- Holds the shape of a light aircraft's centre wing and ties its skins to two spars. 36 a year.
- Datum: the trailing edge; distances run forward and up.
- Section: 1,250 chord, NACA four-digit thickness of 182, 24 camber, nose 60 up. The skin takes 1.21 mm inside it, and glue 0.12.
- Front spar: channel 110 high, flanges 55 pointing aft, back at 750, middle 58 up. A plate 19.05 × 156 lies on its back.
- Rear spar: channel 60 high, flanges 40 pointing forward, back at 400, middle 40 up. A plate 12.7 × 60 lies on its back.
- The rib is threaded over the front plate from its end, where the plate rises at 7.7°.
- A strip lines the leading edge from 1,218 forward.
- Cables pass at mid-depth in five places, at 484, 530, 576, 618 and 660, in grommets for 32 mm holes: a power feeder in each of the first four, and five signal leads in the last.

The rib is a flat profile with many openings, so I laser-cut it from 6.35 mm 6061-T6 and bond it to skins and spars.

The front plate settles the largest opening. On its 7.7° slope the 156 mm plate needs 156 / cos 7.7° + 6.35 × tan 7.7° = 158.3 mm, so the slot is 160.4 mm high. That leaves only about 6 mm of rib under it, which is enough to keep the outline in one piece while the skin is bonded on.

Each spar opening fits closely on its datum faces, with 0.1 mm, and has 0.7 mm for paste on the others, which takes up the stock's tolerance.

The rib stops 5 mm short of the leading-edge strip, and 98 mm ahead of the trailing edge, where the section gets too thin to be useful. Four round holes of 60 to 149 mm lighten it and leave a rim of 13 to 16 mm under the skins.

The part in build123d (millimetres):

```python
"""Centre rib. x is forward, y up, and z = 0 its middle plane; the trailing edge, the brief's datum, lies at x = -600, y = 2080."""

import functools
import math
from bisect import bisect
from itertools import accumulate
from build123d import *

INNER_X = 2000
SKIN = 1.21
BOND = 0.12  # glue line
MEDIUM = 6.35
THICK = 12.7
SLAB = 19.05
ROOT_X, ROOT_Z, DROOP = 700, 2080, 1.7  # the centre section's half span and trailing edge; the outer wing's anhedral
GULL_Z = 2250  # trailing edge over the inner boom, where a half wing's stations begin
WING_FRAME = Pos(INNER_X, 0, GULL_Z) * Rot(0, DROOP, 0)
ROOT = (WING_FRAME.inverse() * Pos(ROOT_X, 0, ROOT_Z)).position
ROOT_SECTION = (1250, 182, 24, 60)
TIP_X = 3420
WING = [
    (ROOT.X, -600, ROOT.Z, *ROOT_SECTION),
    (-300, -535, -38, 1130, 170, 26, 72),
    (0, -520, 0, 1100, 166, 24, 68),
    (TIP_X, -520, 0, 760, 118, 12, 32),
    (3600, -580, 14, 680, 98, 8, 20),
    (3740, -680, 90, 530, 82, 4, 6),
    (3865, -775, 245, 350, 62, 0, 0),
    (3950, -840, 372, 190, 42, 0, 0),
]
TE_THICK = 2 * (SKIN + BOND)


def blend(rows, straight=()):
    """The rows' values at any station, on cubics that never overshoot them; the bays listed in straight are ruled."""
    at = [r[0] for r in rows]
    steps = [b - a for a, b in zip(at, at[1:])]
    rates = [[(q - p) / h for p, q in zip(a[1:], b[1:])] for a, b, h in zip(rows, rows[1:], steps)]
    slopes = [None] * len(rows)
    for k in range(1, len(steps)):
        a, b = 2 * steps[k] + steps[k - 1], steps[k] + 2 * steps[k - 1]
        slopes[k] = [(a + b) / (a / p + b / q) if p * q > 0 else 0 for p, q in zip(rates[k - 1], rates[k])]
    for k in straight:
        slopes[k] = slopes[k + 1] = rates[k]
    for end, bay, beside in ((0, 0, 1), (-1, -1, -2)):
        slopes[end] = slopes[end] or [(3 * r - s) / 2 for r, s in zip(rates[bay], slopes[beside] or rates[bay])]

    @functools.cache
    def values(v):
        k = min(max(bisect(at, v) - 1, 0), len(steps) - 1)
        t, h = (v - at[k]) / steps[k], steps[k]
        return [(1 + 2 * t) * (1 - t) ** 2 * a + t * (1 - t) ** 2 * h * p + t * t * (3 - 2 * t) * b + t * t * (t - 1) * h * q for a, b, p, q in zip(rows[k][1:], rows[k + 1][1:], slopes[k], slopes[k + 1])]

    return values


def cross(a, b):
    x, y, z = a[1] * b[2] - a[2] * b[1], a[2] * b[0] - a[0] * b[2], a[0] * b[1] - a[1] * b[0]
    size = math.hypot(x, y, z)
    return x / size, y / size, z / size


def less(a, b, times=1):
    return tuple(p - q * times for p, q in zip(a, b))


def dot(a, b):
    return sum(p * q for p, q in zip(a, b))


def arcs(spot, a, b, within=0.02):
    """The arcs and lines that follow a plane curve from a to b, as a laser cuts it."""
    start, early, middle, late, end = (spot(a + (b - a) * k / 4) for k in range(5))
    if max((p - start).cross((end - start).normalized()).length for p in (early, middle, late)) < within / 2:
        return [Edge.make_line(start, end)]
    arc = Edge.make_three_point_arc(start, middle, end)
    if b - a < 0.002 or max(abs((p - arc.arc_center).length - arc.radius) for p in (early, late)) < within:
        return [arc]
    return arcs(spot, a, (a + b) / 2) + arcs(spot, (a + b) / 2, b)


class Lines:
    """A surface that is lofted through close sections of fair(u, v): u runs round a section, breaking at us, and v along the stations."""

    def __init__(self, fair, us, stations, points=24, sag=0.6, crease=5, longest=1100):
        self.fair, self.us, self.stations, self.points, self.sag, self.crease, self.longest = fair, us, stations, points, sag, crease, longest

    def bays(self, a, b):
        """How many ruled bays keep the loft from a to b within its sag of the fair surface, and its creases within their angle."""
        needed = (b - a) / self.longest
        for u in (self.us[0] + (self.us[-1] - self.us[0]) * (k + 0.5) / 16 for k in range(16)):
            start, here, end = (self.fair(u, v) for v in (a, (a + b) / 2, b))
            sag = abs(dot(less(here, start), cross(less(self.fair(u + 1e-4, a), start), less(end, start))))
            needed = max(needed, math.sqrt(sag / self.sag), math.degrees(8 * sag / math.dist(start, end)) / self.crease)
        return min(needed, (b - a) / 4)

    def divided(self, a, b, steps=8):
        """The sections from a up to b: they stand close where the surface turns."""
        step = (b - a) / steps
        run = [0, *accumulate(self.bays(a + k * step, a + (k + 1) * step) for k in range(steps))]
        count = max(math.ceil(run[-1] - 0.2), 1)
        shares = [(bisect(run, share) - 1, share) for share in (run[-1] * k / count for k in range(1, count))]
        return [a, *(round(a + step * (k + (share - run[k]) / (run[k + 1] - run[k]))) for k, share in shares)]

    @functools.cached_property
    def sections(self):
        return [v for a, b in zip(self.stations, self.stations[1:]) for v in self.divided(a, b)] + self.stations[-1:]

    def between(self, v0, v1):
        return [v0, *(v for v in self.sections if v0 + 1 < v < v1 - 1), v1]

    def point(self, u, v):
        k = min(max(bisect(self.sections, v), 1), len(self.sections) - 1)
        a, b = self.sections[k - 1 : k + 1]
        start = self.fair(u, a)
        return less(start, less(start, self.fair(u, b)), (v - a) / (b - a))

    @functools.cache
    def across(self, v):
        a, b, c = (self.fair(self.us[0] + (self.us[-1] - self.us[0]) * f, v) for f in (0.1, 0.45, 0.7))
        return cross(less(b, a), less(c, a))

    def inside(self, u, v, depth, square=None):
        """The point that lies depth under the surface, within its section or the plane that is square to a vector."""
        here, square = self.point(u, v), square or self.across(v)
        if not depth:
            return here
        out = cross(less(self.fair(u + 1e-5, v), self.fair(u - 1e-5, v)), less(self.fair(u, v + 0.01), self.fair(u, v - 0.01)))
        lean = dot(out, square)
        return less(here, less(out, square, lean), depth / (1 - lean * lean))

    def curves(self, spot, u0=None, u1=None):
        u0, u1 = self.us[0] if u0 is None else u0, self.us[-1] if u1 is None else u1
        us = [u0, *(u for u in self.us if u0 + 0.01 < u < u1 - 0.01), u1]
        shares = [0.4 * k / self.points + 0.3 * (1 - math.cos(math.pi * k / self.points)) for k in range(self.points + 1)]
        rows = [[a + (b - a) * f for f in shares] for a, b in zip(us, us[1:])]
        return [Edge.make_spline([Vector(spot(u)) for u in row], parameters=row) for row in rows]

    def wire(self, spot, u0=None, u1=None):
        edges = self.curves(spot, u0, u1)
        end, start = edges[-1] @ 1, edges[0] @ 0
        return Wire(edges + [Edge.make_line(end, start)] if (end - start).length > 1e-3 else edges)

    def wall(self, v, u0, u1, thick=SKIN, depth=0):
        outer, inner = (self.curves(lambda u: self.inside(u, v, d), u0, u1) for d in (depth, depth + thick))
        return Wire([*outer, Edge.make_line(outer[-1] @ 1, inner[-1] @ 1), *inner[::-1], Edge.make_line(inner[0] @ 0, outer[0] @ 0)])

    def skin(self, v0, v1, *words):
        """A panel of even wall."""
        return Solid.make_loft([self.wall(v, *words) for v in self.between(v0, v1)], ruled=True)

    def solid(self, v0, v1, depth=0, u0=None, u1=None):
        """The whole body between two stations, depth under the surface."""
        return Solid.make_loft([self.wire(lambda u: self.inside(u, v, depth), u0, u1) for v in self.between(v0, v1)], ruled=True)

    def section(self, plane, v, thick, depth=SKIN + BOND, u0=None, u1=None):
        """In the plane's own coordinates, the outline of a square-cut plate that is bonded into the skin near station v."""
        origin, square, right, up = map(tuple, (plane.origin, plane.z_dir, plane.x_dir, plane.y_dir))

        def cut(u, offset, depth):
            at, height = v, lambda w: dot(less(self.point(u, w), origin), square) - offset
            for _ in range(4):
                at -= height(at) / (height(at + 0.5) - height(at - 0.5))
            found = less(self.inside(u, at, depth, square), origin)
            return Vector(dot(found, right), dot(found, up))

        @functools.cache
        def spot(u):
            middle = cut(u, 0, depth)
            inward = (middle - cut(u, 0, 0)).normalized()
            return middle + inward * max(0, *((cut(u, side * thick / 2, depth) - middle).dot(inward) for side in (1, -1)))

        u0, u1 = u0 or self.us[0], u1 or self.us[-1]
        us = [u0, *range(math.floor(u0) + 1, math.ceil(u1)), u1]
        edges = [edge for a, b in zip(us, us[1:]) for edge in arcs(spot, a, b)]
        return Face(Wire(edges + [Edge.make_line(spot(u1), spot(u0))] if (spot(u1) - spot(u0)).length > 1e-3 else edges))

    def find(self, v, axis, value, u0, u1):
        """The u between u0 and u1 at which the section at v reaches a value of x (0), y (1) or z (2)."""
        for _ in range(40):
            u = (u0 + u1) / 2
            u0, u1 = (u, u1) if (self.point(u, v)[axis] < value) == (self.point(u0, v)[axis] < value) else (u0, u)
        return u


def foil(u):
    """The share of the chord behind the nose, and the half thickness there, of a NACA four-digit section."""
    x = u * u
    return x, math.copysign(1, u) * 5 * (0.2969 * abs(u) - 0.126 * x - 0.3516 * x**2 + 0.2843 * x**3 - 0.1036 * x**4)


def wing_lines(rows, straight=(), lean=0, breaks=24):
    """A wing along x. u runs from the trailing edge (-1) under it to the nose (0), and over it (1). lean tips the end sections."""
    steep = [abs((b[2] - a[2]) / (b[0] - a[0])) for a, b in zip(rows, rows[1:])]
    values = blend([(*r, TE_THICK * math.hypot(1, s * (s > 0.3))) for r, s in zip(rows, steep + steep[-1:])], straight)

    def point(u, v):
        y, z, chord, thick, camber, rise, edge = values(v)
        x, half = foil(u)
        height = half * thick + u * edge / 2 + camber * 4 * x * (1 - x) + rise * (1 - x)
        return v * (1 + lean * height), y + chord * (1 - x), z + height

    return Lines(point, [k / breaks for k in range(-breaks, breaks + 1)], [r[0] for r in rows], 72 // breaks, crease=7, longest=4000)


centre_wing = wing_lines([(x, WING[0][1], ROOT_Z, *ROOT_SECTION) for x in (-ROOT_X, ROOT_X)], [0], math.tan(math.radians(DROOP)) / ROOT_X)
FIT, PASTE = 0.1, 0.7  # from a laser-cut opening to a beam's datum face, and to its other faces, where bonding paste takes up the stock's tolerance


def span(x0, x1, y0, y1, radius=0):
    """The corners of a rectangle, each with its radius."""
    return [(x0, y0, radius), (x1, y0, radius), (x1, y1, radius), (x0, y1, radius)]


def rounded(corners):
    """The face of a polygon; a third number is a corner's radius."""
    points, ends, edges = [Vector(*c[:2]) for c in corners], [], []
    for k, (corner, here) in enumerate(zip(corners, points)):
        a, b = (points[k - 1] - here).normalized(), (points[(k + 1) % len(points)] - here).normalized()
        radius, half = corner[2] if len(corner) > 2 else 0, math.acos(max(-1, a.dot(b))) / 2
        reach = radius / math.tan(half)
        ends.append((here + a * reach, here + b * reach))
        if radius:
            edges.append(Edge.make_three_point_arc(ends[-1][0], here + (a + b).normalized() * (radius / math.sin(half) - radius), ends[-1][1]))
    edges += [Edge.make_line(p[1], q[0]) for p, q in zip(ends, ends[1:] + ends[:1]) if (p[1] - q[0]).length > 1e-6]
    face = Face(Wire(edges))
    return face if face.normal_at().Z > 0 else -face


def disc(x, y, d):
    return Face(Wire.make_circle(d / 2, Plane((x, y, 0))))


def take(*faces):
    """Cuts openings out of the sketch in hand."""
    add(faces, mode=Mode.SUBTRACT)


FRONT_Y, REAR_Y = 150, -200  # the webs' outer faces; the flanges face each other
FRONT_SPAR, INNER_SPAR, REAR_SPAR = (110, 55, 8, 8), (110, 65, 8, 14), (60, 40, 5, 5)  # height, flange, web, and the flange's thickness
PLATE = {"front": SLAB, "rear": THICK}  # the joint plates on the spars' backs, sized for 3.2 g at 2,170 kg
CARRY_Z = {"front": ROOT_Z + 58, "rear": ROOT_Z + 40}
SPAR_Y, SECTION = {"front": FRONT_Y, "rear": REAR_Y}, {"front": FRONT_SPAR, "rear": REAR_SPAR}
WEB_WAY = {"front": 1, "rear": -1}
TONGUE_DEPTHS = [(115, 156), (530, 72)]  # station and depth
CABLE_HOLE, CABLE_Y = 32, {"outer rear": -24, "outer front": 18, "signal": 60, "inner rear": -116, "inner front": -70}
NOSE_LAP = 0.16  # a joining strip lies inside the leading edge, so far round the section each way


def spar_section(which, part):
    return INNER_SPAR if (which, part) == ("front", "inner") else SECTION[which]


def mean_height(lines, v, y):
    """The middle of a wing's section at y, and half its depth there."""
    low, high = (lines.point(lines.find(v, 1, y, 0, end), v)[2] for end in (-1, 1))
    return (low + high) / 2, (high - low) / 2


def spar_openings(which, part, z, slope, thick, plate=0):
    """For a spar, and for a joint plate of some depth on its back. The datums are the spar's top and its web or, beside a plate, its flanges' tips."""
    (high, flange, *_), way, y = spar_section(which, part), WEB_WAY[which], SPAR_Y[which]
    half = lambda deep: deep / 2 * math.hypot(1, slope) + slope * thick / 2
    tips = y - way * (flange + (FIT if plate else PASTE))
    faces = [span(*sorted((y + way * FIT, tips)), z - half(high) - PASTE, z + half(high) + FIT)]
    if plate:
        faces.append(span(*sorted((y - way * PASTE, y + way * (PLATE[which] + PASTE))), z - half(plate) - PASTE, z + half(plate) + PASTE))
    return map(rounded, faces)


def rib_nose(lines, x):
    """What a rib leaves free for the strip in the leading edge."""
    return rounded(span(lines.point(NOSE_LAP, x)[1] - 5, 900, -900, 2900))


ROOT_PLATES = {"front": TONGUE_DEPTHS[0][1] + 1, "rear": REAR_SPAR[0] + 6}  # heights allowed for the joint plates, with room to slide; this rib adds 2 mm, and its slots have PASTE above and below that


def lightening(lines, v, stations, rim=17):
    return [disc(y, z, round(2 * (half - rim))) for y in stations for z, half in [mean_height(lines, v, y)] if half > rim + 9]


CENTRE_RIB_X, CENTRE_CABLE_HOLES = ROOT_X - 25, [(y, mean_height(centre_wing, 0, y)[0]) for y in CABLE_Y.values()]

with BuildPart() as rib:
    with BuildSketch():
        add(centre_wing.section(Plane.YZ.offset(CENTRE_RIB_X), CENTRE_RIB_X, MEDIUM, u0=-0.96, u1=0.96))
        for which in SPAR_Y:
            take(*spar_openings(which, "centre", CARRY_Z[which], 0, MEDIUM, ROOT_PLATES[which] + 2))
        take(rib_nose(centre_wing, 0))
        take(*(disc(*spot, CABLE_HOLE) for spot in CENTRE_CABLE_HOLES), *lightening(centre_wing, 0, (255, 420, 555, -300)))
    extrude(amount=MEDIUM / 2, both=True)

result = rib.part
```
